Front half of a ball launcher's round middle section; the rear half meets it at y = 0. Datum: axis at mid-height, z up, front −y, angles from +x toward +y.

- A 40.6 mm ball starts at y −34, z −1 and leaves forward, climbing 10°.
- Flared sections butt at z ±69, 157 mm outside, 153.4 mm inside. Each has a lug here, 12° wide, 3 mm high, reaching in to radius 74.4. It turns from −71° to −88° (top) or −109° to −92° (bottom) and must hold 0.5 N m.
- Two 2 mm discs, radius 75.8, both faces bevelled by 8° beyond radius 74.4, undersides at z 65 and −67. Their 2.9 mm screws run along x at y −40, z ±57.5, into faces at x 60.2.
- Rear-half screws, 2.2 mm: x −72, z 57.5 and −74.
- Door, 49 x 77 mm, centred on +x; tabs hook here at z ±22.
- Flat label, 68.6 x 32.6 x 0.3 mm, at z −43.

30,000 a year, sent by parcel.

Hooks, grooves, screw seats and a visible skin in one piece, 30,000 times a year, call for injection-moulded ABS, here with a 2 mm wall. It draws along y; one slide along x forms the door opening and two counterbores.

The outlet is 51 mm across and centred at z 4, because the climbing ball passes the wall about 6 mm above mid-height. That leaves the largest ball some 2.5 mm at the top.

A flat label can't lie on a round wall, so it gets a plinth with its face at y −74.8. The ends stand about 7 mm proud and the middle is sunk about 2 mm, with wall added behind it. A 0.3 mm recess protects the label's edge.

The discs lie in grooves with 0.25 mm play. The groove faces slope by 8° so that the half ring leaves the mould. Each lug turns under a springy hook with a 0.5 mm detent. A tongue 0.95 mm thick laps the rear half and keeps the seam in line.

CAD program (FreeCAD, mm):

```python
"""Front shell."""

import FreeCAD as App
import Part
from FreeCAD import Vector
from math import cos, hypot, radians, sin, sqrt, tan

WALL = 2
LEAD_IN = 0.3
DRAFT = 1
CORE_DRAFT = 0.6  # ribs, bosses and core pins
BIG_CLEAR = 3.2
BIG_BOSS = 6.2
BIG_SINK = 6
SMALL_PILOT = 1.75
SMALL_BOSS = 5.2
FLARE_WALL = 1.8
SEAM_R = 78.5
NECK_R = SEAM_R - FLARE_WALL
HALF_H, WAIST_R = 69, 75.5
OUTLET_D, OUTLET_Z = 51, 4
PLINTH_W, PLINTH_H, PLINTH_Y, PLINTH_Z, PLINTH_CORNER = 72, 36, -74.8, -43, 2.5
LABEL_BORDER, LABEL_T = 1.5, 0.3
SEAM_EDGE, SEAM_ARC, OUTLET_EDGE, PLINTH_BLEND = 0.4, 0.4, 0.6, 0.8
TONGUE_W, TONGUE_L, TONGUE_END = 0.95, 2, 52
SPIGOT_R, SPIGOT_H = NECK_R - 0.3, 10
BORE_R = SPIGOT_R - WALL
LUG_ANGLES, LUG_ARC, LUG_H = (28, 148, 268), 12, 3
TWIST, HOOK_TIP, HOOK_PLAY, DETENT, DETENT_FLANK = 17, 2.6, 0.25, 0.5, 25
DISC_Z = 65
GROOVE_PLAY = 0.25
LEDGE_T = 1.3
RING_SLOPE = tan(radians(8))  # ring faces are cones, so that a half shell draws
SCREW_Z = 57.5
DECK_SCREWS_Y = (-40, 40)
FLOOR_SCREWS_Y = (-40, 65)
SEAM_SCREW_X, SEAM_SCREWS_Z = -72, (SCREW_Z, -HALF_H - 5)
HATCH_W = 49
HATCH_H = 77
LEDGE_X = 72.8
LEDGE_H = 3
LEDGE_L = 8
LATCH_W = 9
NOTCH_Y = 29
O = Vector(0, 0, 0)
X, Y, Z = Vector(1, 0, 0), Vector(0, 1, 0), Vector(0, 0, 1)


def polygon(points):
    """A flat face with these corners."""
    return Part.Face(Part.makePolygon(points + points[:1]))


def section(corners):
    """A face in the xz plane, from radii and heights."""
    return polygon([Vector(r, 0, z) for r, z in corners])


def boss(d, height, point, way, draft=CORE_DRAFT):
    """A round boss or hole that narrows from its base; a negative draft widens it."""
    return Part.makeCone(d / 2, d / 2 - height * tan(radians(draft)), height, point, way)


def bore(d, depth, point, way):
    """A drafted hole with a lead-in at its mouth."""
    mouth = Part.makeCone(d / 2 + LEAD_IN, d / 2 - LEAD_IN, 2 * LEAD_IN, point, way)
    return boss(d, depth, point, way).fuse(mouth)


def rectangle(x, y, z, width, height, corner=0):
    """A rectangular wire across the y axis, centred on a point."""
    if not corner:
        a, b = width / 2, height / 2
        corners = [(a, b), (-a, b), (-a, -b), (a, -b), (a, b)]
        return Part.makePolygon([Vector(x + u, y, z + v) for u, v in corners])
    a, b = width / 2 - corner, height / 2 - corner
    arcs = []
    for start, u, v in ((0, a, b), (90, -a, b), (180, -a, -b), (270, a, -b)):
        angles = [radians(start + turn) for turn in (0, 45, 90)]
        arcs.append(Part.Arc(*[Vector(x + u + corner * cos(t), y, z + v + corner * sin(t)) for t in angles]))
    edges = []
    for i, arc in enumerate(arcs):
        edges.append(Part.LineSegment(arcs[i - 1].EndPoint, arc.StartPoint).toShape())
        edges.append(arc.toShape())
    return Part.Wire(edges)


def block(x, y, z, width, height, length, draft, corner=0):
    """A rectangular block along y that widens from its base; a negative length runs to the front."""
    grow = abs(length) * tan(radians(draft))
    base = rectangle(x, y, z, width, height, corner)
    end = rectangle(x, y + length, z, width + 2 * grow, height + 2 * grow, corner + grow if corner else 0)
    return Part.makeLoft([base, end], True, True)


def sector(r0, r1, z0, z1, start, end):
    """A piece of a ring between two angles."""
    ring = section([(r0, z0), (r1, z0), (r1, z1), (r0, z1)]).revolve(O, Z, end - start)
    return ring.rotated(O, Z, start)


def skin_r(z):
    """The radius of the middle section's skin at this height."""
    sag = SEAM_R - WAIST_R
    arc_r = (HALF_H ** 2 + sag ** 2) / (2 * sag)
    return WAIST_R + arc_r - sqrt(arc_r ** 2 - z ** 2)


def skin_arc(inset, z0, z1):
    """The skin's arc in the xz plane, so far inside the skin."""
    return Part.Arc(*[Vector(skin_r(z) - inset, 0, z) for z in (z0, (z0 + z1) / 2, z1)])


def waist(inset=0.0):
    """The solid middle section, so far inside its skin."""
    arc = skin_arc(inset, -HALF_H, HALF_H)
    rest = Part.makePolygon([arc.EndPoint, Vector(0, 0, HALF_H), Vector(0, 0, -HALF_H), arc.StartPoint])
    return Part.Face(Part.Wire([arc.toShape()] + rest.Edges)).revolve(O, Z, 360)


def middle(edge):
    return edge.valueAt((edge.FirstParameter + edge.LastParameter) / 2)


def on_skin(edge):
    """Whether this edge lies in the outer face of the middle section."""
    p = middle(edge)
    return abs(p.z) <= HALF_H and abs(hypot(p.x, p.y) - skin_r(p.z)) < 0.01


def waist_strip(outer, inner, z0, z1):
    """A strip of the wall's section between two depths under the skin and two heights."""
    a, b = (skin_arc(k, z0, z1) for k in (outer, inner))
    edges = [a, Part.LineSegment(a.EndPoint, b.EndPoint), b, Part.LineSegment(b.StartPoint, a.StartPoint)]
    return Part.Face(Part.Wire([e.toShape() for e in edges]))


def half_shell(side):
    """Wall, spigots, grooves and twist slots that both shells have; side is -1 in front, 1 at the rear."""
    top, root = HALF_H + SPIGOT_H, NECK_R + 0.2
    rise = (root - BORE_R) * RING_SLOPE
    rings, shoulders = [], []
    # Deck and floor both lie on their groove's lower face, with the play above them
    for up, ledge in ((1, DISC_Z), (-1, DISC_Z - GROOVE_PLAY)):
        groove = ledge + WALL + GROOVE_PLAY
        spigot = [(BORE_R, groove), (root, groove - rise), (root, HALF_H), (SPIGOT_R, HALF_H), (SPIGOT_R, top - 0.8), (SPIGOT_R - 0.8, top), (BORE_R, top)]
        ring = [(BORE_R, ledge - LEDGE_T), (root, ledge - LEDGE_T - rise), (root, ledge + rise), (BORE_R, ledge)]
        shoulder = [(root, HALF_H), (root + 2, HALF_H - 2 * RING_SLOPE), (root + 2, HALF_H)]
        for corners, group in ((spigot, rings), (ring, rings), (shoulder, shoulders)):
            face = section([(r, up * z) for r, z in corners[::up]])
            group.append(face.revolve(O, Z * side, 180))
    wall = waist_strip(0, WALL, -HALF_H, HALF_H).revolve(O, Z * side, 180)
    shell = wall.multiFuse(rings).removeSplitter()
    for shoulder in shoulders:
        shell = shell.cut(shoulder)
    for angle in LUG_ANGLES:
        if (angle < 180) == (side > 0):
            slot = twist_slot(180 - angle)
            shell = shell.cut(slot).cut(slot.rotated(O, Y, 180))
    return shell.removeSplitter()


def through_spigot(angle, corners):
    """A block outward through the spigot at this angle; its x runs round the spigot and its y up."""
    face = polygon([Vector(BORE_R - 5, x, y) for x, y in corners])
    return face.extrude(X * 9).rotated(O, Z, angle)


def twist_slot(angle):
    """The way of one lug: down through the spigot, then round under a springy hook and past its detent"""
    # The three detents of a joint hold about 3 N m, over twice what turns the machine on its feet
    r0, r1, half, top, lug = BORE_R - 1, SPIGOT_R + 1, LUG_ARC / 2, HALF_H + SPIGOT_H, HALF_H + LUG_H
    root, tip, hook, run = angle - half - 0.1, angle + TWIST - half - 1, lug + HOOK_PLAY, 1 / tan(radians(DETENT_FLANK))
    length, lead_in = (BORE_R * sin(radians(tip - start)) for start in (root, angle + half))
    detent = through_spigot(angle + half, [(-HOOK_PLAY * run, hook), (DETENT * run, lug - DETENT), (DETENT * run + 0.5, lug - DETENT), (lead_in - 0.3, hook)])
    way = sector(r0, r1, HALF_H, hook, root, tip + 1).cut(detent)
    mouth = sector(r0, r1, HALF_H, top + 1, tip, tip + LUG_ARC + 2)
    # The hook is as high as the spigot at its root; its back slopes to the mouth, and leads a lug that lands on it there
    back = through_spigot(tip, [(0, hook + HOOK_TIP), (0, top + 1), (-length, top + 1), (-length, top)])
    return way.multiFuse([mouth, back]).removeSplitter()


def seat_x(y):
    """Where an ear of the deck or floor meets its seat in the shell."""
    return round(sqrt((BORE_R - 0.4) ** 2 - (abs(y) + BIG_BOSS / 2) ** 2), 1)


def side_screws(side):
    return [(y, z) for ys, z in ((DECK_SCREWS_Y, SCREW_Z), (FLOOR_SCREWS_Y, -SCREW_Z)) for y in ys if y * side > 0]


def side_seats(side):
    """Pads inside the wall that the side screws bear on"""
    d, lean = BIG_SINK + 3, tan(radians(CORE_DRAFT))
    along, out = Vector(-lean, side, 0).normalize(), Vector(1, side * lean, 0).normalize()
    seats = []
    for y, z in side_screws(side):
        centre = Vector(seat_x(y), y, z)
        low, far_low, far_high, high, near = (
            centre + along * u + Z * v
            for u, v in ((0, -d / 2), (d, -d / 2 - d * lean), (d, d / 2 + d * lean), (0, d / 2), (-d / 2, 0))
        )
        sides = Part.makePolygon([low, far_low, far_high, high])
        outline = Part.Wire(sides.Edges + [Part.Arc(high, near, low).toShape()])
        seats.append(Part.Face(outline).extrude(out * 25).common(waist(WALL / 2)))
    return Part.makeCompound(seats)


def side_openings(side):
    """The counterbores and the shell's half of the hatch opening, all drawn along x"""
    hatch = Part.makeBox(40, HATCH_W, HATCH_H, Vector(BORE_R - 15, -HATCH_W / 2, -HATCH_H / 2))
    if side > 0:
        notch = Part.makeBox(40, NOTCH_Y, LATCH_W + 1, Vector(BORE_R - 15, 0, -(LATCH_W + 1) / 2))
        hatch = hatch.fuse(notch).removeSplitter()
    hatch = hatch.cut(waist(WALL))
    holes = []
    for y, z in side_screws(side):
        holes.append(Part.makeCylinder(BIG_CLEAR / 2, WALL + 0.1, Vector(seat_x(y) - 0.1, y, z), X))
        holes.append(boss(BIG_SINK, BORE_R + 25 - seat_x(y) - WALL, Vector(seat_x(y) + WALL, y, z), X, -CORE_DRAFT))
    return hatch.multiFuse(holes)


def hatch_ledges(side):
    """Lips behind the top and the bottom edge of the hatch"""
    ledges = []
    for end in (-1, 1):
        for z, height, length in ((HATCH_H / 2, LEDGE_H, LEDGE_L), (HATCH_H / 2 + LEDGE_H / 2, LEDGE_H - 0.8, HATCH_W / 2 - 4)):
            ledges.append(block(LEDGE_X + 1.5, 0, end * z, 3, height, length * side, CORE_DRAFT))
    return ledges[0].multiFuse(ledges[1:]).removeSplitter().common(waist(WALL - 0.5))


def seam_tongue(play=0.0):
    """The lap along both seams, broken by the hatch"""
    outer, inner, hatch = WALL - TONGUE_W - play, WALL + 2 * play, HATCH_H / 2 + 3 - play
    strips = [
        waist_strip(outer, inner, -TONGUE_END - play, TONGUE_END + play).mirror(O, X),
        waist_strip(outer, inner, hatch, SCREW_Z + 4 + play),
        waist_strip(outer, inner, -SCREW_Z - 4 - play, -hatch),
    ]
    return Part.makeCompound([strip.extrude(Y * (TONGUE_L + 2 * play)) for strip in strips])


def seam_line():
    """The fine rebate that marks both seams, on the edges of the front shell."""
    line = waist_strip(-1, SEAM_EDGE, -HALF_H, HALF_H).revolve(O, Z, SEAM_ARC)
    return Part.makeCompound([line.rotated(O, Z, angle) for angle in (180, -SEAM_ARC)])


def seam_bosses(side, d):
    """Bosses for the two screws that close the left seam, each tied to the wall."""
    top = HALF_H + SPIGOT_H
    inside = Part.makeCylinder(SPIGOT_R - 0.4, 2 * top, Vector(0, 0, -top))
    bosses = []
    for z in SEAM_SCREWS_Z:
        pillar = boss(d, 40, Vector(SEAM_SCREW_X, 0, z), Y * side, -CORE_DRAFT)
        tie = block(SEAM_SCREW_X - 3, 0, z, 6, d / 2, 40 * side, CORE_DRAFT)
        bosses.append(pillar.fuse(tie).removeSplitter().common(inside))
    return Part.makeCompound(bosses)


def plinth(inset=0.0):
    """The flat plinth that carries the nameplate; its ends stand proud of the waist, its middle lies in it."""
    solid = block(0, PLINTH_Y + inset, PLINTH_Z, PLINTH_W - 2 * inset, PLINTH_H - 2 * inset, 18, DRAFT, max(PLINTH_CORNER - inset, 1))
    if not inset:
        solid = solid.makeFillet(0.6, [e for e in solid.Edges if e.BoundBox.YMax < PLINTH_Y + 0.01])
    return solid


def plinth_backing():
    """The wall behind the sunk middle of the plinth"""
    backing = block(0, PLINTH_Y + WALL, PLINTH_Z, PLINTH_W - 3 * WALL, PLINTH_H + WALL / 2, -6, DRAFT)
    return backing.common(waist(WALL / 2))


shell = half_shell(-1)

before = Part.makeBox(4 * SEAM_R, SEAM_R, 4 * SEAM_R, Vector(-2 * SEAM_R, PLINTH_Y + WALL / 2 - SEAM_R, -2 * SEAM_R))
shell = shell.fuse(plinth().cut(waist(WALL / 2).cut(before))).removeSplitter()
# The edges round the plinth are the only ones in the skin that stay clear of the seams
shell = shell.makeFillet(PLINTH_BLEND, [e for e in shell.Edges if e.BoundBox.YMax < -1 and on_skin(e)])
shell = shell.fuse(plinth_backing()).removeSplitter()
shell = shell.cut(plinth(WALL)).removeSplitter()

label_w, label_h = PLINTH_W - 2 * LABEL_BORDER, PLINTH_H - 2 * LABEL_BORDER
shell = shell.cut(block(0, PLINTH_Y + LABEL_T, PLINTH_Z, label_w, label_h, -6, 3 * DRAFT, 1.5))

shell = shell.cut(Part.makeCylinder(OUTLET_D / 2, SEAM_R, Vector(0, 0, OUTLET_Z), Vector(0, -1, 0))).removeSplitter()
rim = [e for e in shell.Edges if on_skin(e) and middle(e).y < -1 and hypot(middle(e).x, middle(e).z - OUTLET_Z) < OUTLET_D / 2 + 0.1]
shell = shell.makeFillet(OUTLET_EDGE, rim)

for piece in (side_seats(-1), hatch_ledges(-1), seam_bosses(-1, SMALL_BOSS), seam_tongue()):
    shell = shell.fuse(piece)
shell = shell.removeSplitter()
for piece in (side_openings(-1), seam_line()):
    shell = shell.cut(piece)
for z in SEAM_SCREWS_Z:
    shell = shell.cut(bore(SMALL_PILOT + 0.15, 18, Vector(SEAM_SCREW_X, 0, z), Vector(0, -1, 0)))

result = shell.removeSplitter()
Part.show(result)
```
